On a delivery robot, a hub motor's fixed 17 mm shaft lies in a slot that is open at the bottom, in an aluminium arm 30 mm wide, and this part closes the slot and keeps the shaft from turning under 20 N m. It presses on the shaft's flat, 7.5 mm below the shaft's centre and 8 mm wide, while the arm's underside is 7 mm below that centre and has four M5 threads, 18 mm apart along the shaft and 32 across, whose screws are tightened to 6 N m. The motor's brake begins 16 mm outboard of the arm's middle, the part must drop out through a 54 x 50 mm opening in the plate below, and we use 2,000 a year indoors.

Four M5 screws at 6 N m pull with about 6 kN each, 24 kN together. That force decides the part.

The cap is a beam between two rows of screws 32 mm apart, pressed in the middle by an 8 mm flat: 12 kN x 14 mm = 168 N m. In a section 30 mm wide and 10 thick that is 336 MPa, so it takes S355 with its 355 MPa. At 8 mm it would reach 525 and bend.

The torque is easily held. 20 N m moves the clamping force only 0.8 mm off the middle of the flat, which reaches 4 mm to each side.

The shape is a plain 30 x 48 mm block with 4 mm corners and four 5.5 mm holes, laser cut, drilled and zinc plated. It needs no step: the flat stands 0.5 mm below the arm, so the cap touches only the shaft and the screws' whole force goes into the clamp.

The part in CadQuery (millimetres):

```python
"""Axle cap. Clamps the hub motor's shaft into the arm by its flat, and so takes its torque."""

import cadquery as cq

CLEAR = {2: 2.4, 3: 3.4, 4: 4.5, 5: 5.5, 6: 6.6, 8: 9}  # clearance holes by screw size
ARM_W = 30
SEAT_HALF = 24
CAP_T = 10
CAP_SCREWS = (18, 32)

cap = (
    cq.Workplane("XY")
    .box(ARM_W, 2 * SEAT_HALF, CAP_T, centered=(True, True, False))
    .edges("|Z")
    .fillet(4)
    .faces(">Z")
    .workplane(origin=(0, 0, CAP_T))
    .rarray(*CAP_SCREWS, 2, 2)
    .hole(CLEAR[5])
)

result = cap
```
